- Carries one finger of a powered prosthetic hand on the palm's chassis.
- Datum: knuckle axis; y toward the palm, z toward the fingertip (mm).
- Finger: fork 11.2 wide inside, hollowed to 7.35 radius, on a 2 mm pin in two bushes (3.5 outside, flanges 0.4). Turns 0 to 87°.
- Stops: open, the fork's back edge is at z = 5.5, behind y = -4.5; closed, a flat lies at z = -9, y = 7.5 to 13.9. A 1.5 mm pin through the fork, 5.2 from the axis, starts at (-4.6, -2.4).
- Strut: 1.5 thick, central, on a 2 mm pin at (3.6, -2.1). A crank 3.7 wide swings beside it.
- Actuator rod: 6 mm, along y = 10, up to z = -2.
- Chassis: channel 10.2 wide below z = -9.5, floor at y = -4; M2.5 screws through it at z = -13.8 and -19.6.
- Load: 20 N, 92 out. 200 a year.

On the open stop, 20 N at 92 mm works against a shoulder about 6 mm from the pin: some 300 N on a small piece full of holes. I mill it from 6061 and anodise it. Nearly everything lies along the knuckle axis, so one set-up cuts most of it.

- **Width 10 mm.** This leaves 0.6 mm a side in the fork for a bush flange and 0.2 mm of play.
- **Nose radius 7 mm**, 0.35 mm clear of the fork's hollow.
- **Central slot 4 mm**, for the 3.7 mm crank and the strut. It leaves two 3 mm cheeks for the bushes.
- **Stops.** A shoulder at z = 5.3 meets the open finger. Two horns meet the closed one and stand 6.6 mm apart, so the rod passes between them.
- **Arc groove 2 mm wide.** The finger's cross pin runs in it, and its end backs up the horns.
- **Tang 8 mm thick**, tapped M2.5 twice, so it needs no nuts.

CAD program (FreeCAD, mm):

```python
"""Knuckle block."""

import math
import FreeCAD as App
import Part
from FreeCAD import Vector

PIN_PRESS = 1.98
LEAD_IN = 0.3
BUSH_D = 3.5
KNUCKLE_RANGE = 87
BLOCK_HALF, BLOCK_R, BLOCK_PALM, BLOCK_SLOT, BLOCK_STEP = 5, 7, 6, 4, 0.5
BLOCK_SHOULDER, TANG_HALF, TANG_END, TANG_HOLES = -9.5, 4, -23, (-13.8, -19.6)
BLOCK_SLOT_FLOOR = ((-7, -0.3), (6, -7.3))
FORK_BACK, STOP_GAP = 5.5, 0.2  # where the first segment's back begins; a knock lays it on the block's shoulder
STOP_R = 5.2
STOP_ANGLE = 207
STOP_GROOVE = 2


def polar(r, angle, about=(0, 0)):
    return (about[0] + r * math.cos(math.radians(angle)), about[1] + r * math.sin(math.radians(angle)))


FOOT_R, FOOT_ANGLE = 4.2, -30  # the strut's pin in the block
STRUT_FOOT = polar(FOOT_R, FOOT_ANGLE)
LAND, HORN_REACH, HORN_DEPTH = 9.6, 13, 4  # the closed finger lies with this flat on two horns of the block
ROD_D = 6
ROD_WAY = ROD_D / 2 + 0.3  # between the horns


def prism(face, half):
    return face.translated(Vector(-half, 0, 0)).extrude(Vector(2 * half, 0, 0))


def lead_in(centre, d, level, axis):
    """Chamfers the mouth of a bore; the axis points into it."""
    return Part.makeCone(d / 2 + LEAD_IN + 0.2, d / 2 - 0.2, LEAD_IN + 0.4, Vector(level, *centre) - axis * 0.2, axis)


def tangents(circles):
    """Runs anticlockwise round corners (u, v) and circles (u, v, r), hollow where r < 0. For each: centre, r, the headings in and out."""
    circles = [(*c, 0)[:3] for c in circles]
    headings = [math.atan2(b[1] - a[1], b[0] - a[0]) + math.asin(max(-1, min(1, (a[2] - b[2]) / math.dist(a[:2], b[:2])))) for a, b in zip(circles, circles[1:] + circles[:1])]
    return [(c[:2], c[2], into, into + ((out - into) % math.tau if c[2] >= 0 else -((into - out) % math.tau))) for c, into, out in zip(circles, headings[-1:] + headings, headings)]


def outline(circles):
    """The face inside such a run of lines and arcs."""
    arcs = [[Vector(0, u + r * math.sin(t), v - r * math.cos(t)) for t in (into, (into + out) / 2, out)] for (u, v), r, into, out in tangents(circles)]
    edges = []
    for (a, middle, b), following in zip(arcs, arcs[1:] + arcs[:1]):
        touching = (following[0] - b).Length <= 1e-5
        if touching:
            b = following[0]
        if (b - a).Length > 1e-5:
            edges.append(Part.Arc(a, middle, b).toShape())
        if not touching:
            edges.append(Part.LineSegment(b, following[0]).toShape())
    return Part.Face(Part.Wire(edges))


def arc_slot(r, start, end, width):
    middle, half = (start + end) / 2, width / 2
    a, b, c, d = [Vector(0, *p) for p in (polar(r + half, start), polar(r + half, end), polar(r - half, end), polar(r - half, start))]
    edges = [
        Part.Arc(a, Vector(0, *polar(r + half, middle)), b).toShape(),
        Part.Arc(b, Vector(0, *polar(half, end + 90, polar(r, end))), c).toShape(),
        Part.Arc(c, Vector(0, *polar(r - half, middle)), d).toShape(),
        Part.Arc(d, Vector(0, *polar(half, start - 90, polar(r, start))), a).toShape(),
    ]
    return Part.Face(Part.Wire(edges))


def closed(y, z):
    """Where a point of the first segment lies in the fist."""
    return polar(math.hypot(y, z), math.degrees(math.atan2(z, y)) - KNUCKLE_RANGE)


def block_outline():
    nose, shoulder, throat, back = math.sqrt((BLOCK_R - 3) ** 2 - (BLOCK_PALM - 3) ** 2), FORK_BACK - STOP_GAP, 1.75, -BLOCK_R - BLOCK_STEP
    return [(back, BLOCK_SHOULDER), (-TANG_HALF - 2, BLOCK_SHOULDER - 2, -2), (-TANG_HALF + 0.8, TANG_END + 0.8, 0.8), (TANG_HALF - 0.8, TANG_END + 0.8, 0.8),
            (TANG_HALF + 3, BLOCK_SHOULDER - HORN_DEPTH - 4, -3), (*closed(LAND + HORN_DEPTH - 1, HORN_REACH - 1), 1), (*closed(LAND + 0.5, HORN_REACH - 0.5), 0.5),
            (*closed(LAND - 2, BLOCK_PALM + 1.6), -2), (BLOCK_PALM - 3, nose, 3), (0, 0, BLOCK_R),
            (-math.sqrt((BLOCK_R + throat) ** 2 - (shoulder + throat) ** 2), shoulder + throat, -throat), (0.2 - BLOCK_R, shoulder - 0.2, 0.2), (-BLOCK_R - throat, 0.7, -throat), (back, -0.6)]


STOP_ARC = (STOP_ANGLE - KNUCKLE_RANGE + 1, STOP_ANGLE + 2)

(ya, za), (yb, zb) = BLOCK_SLOT_FLOOR
X, Y = Vector(1, 0, 0), Vector(0, 1, 0)

block = prism(outline(block_outline()), BLOCK_HALF)
block = block.cut(prism(outline([(2 * ya - yb, 2 * za - zb), (2 * yb - ya, 2 * zb - za), (2 * yb - ya, 12), (2 * ya - yb, 12)]), BLOCK_SLOT / 2))
block = block.cut(Part.makeBox(2 * ROD_WAY, 20 - BLOCK_PALM, -TANG_END, Vector(-ROD_WAY, BLOCK_PALM, TANG_END)))
for centre, d in (((0, 0), BUSH_D), (STRUT_FOOT, PIN_PRESS)):
    block = block.cut(Part.makeCylinder(d / 2, 2 * BLOCK_HALF, Vector(-BLOCK_HALF, *centre), X))
    block = block.cut(lead_in(centre, d, -BLOCK_HALF, X))
    block = block.cut(lead_in(centre, d, BLOCK_HALF, -X))
block = block.cut(prism(arc_slot(STOP_R, *STOP_ARC, STOP_GROOVE), BLOCK_HALF))  # for the pin that ties the finger's cheeks and backs up the horns
for z in TANG_HOLES:
    block = block.cut(Part.makeCylinder(2.5 / 2, 2 * BLOCK_R, Vector(0, -BLOCK_R, z), Y))  # M2.5

result = block.removeSplitter()
Part.show(result)
```
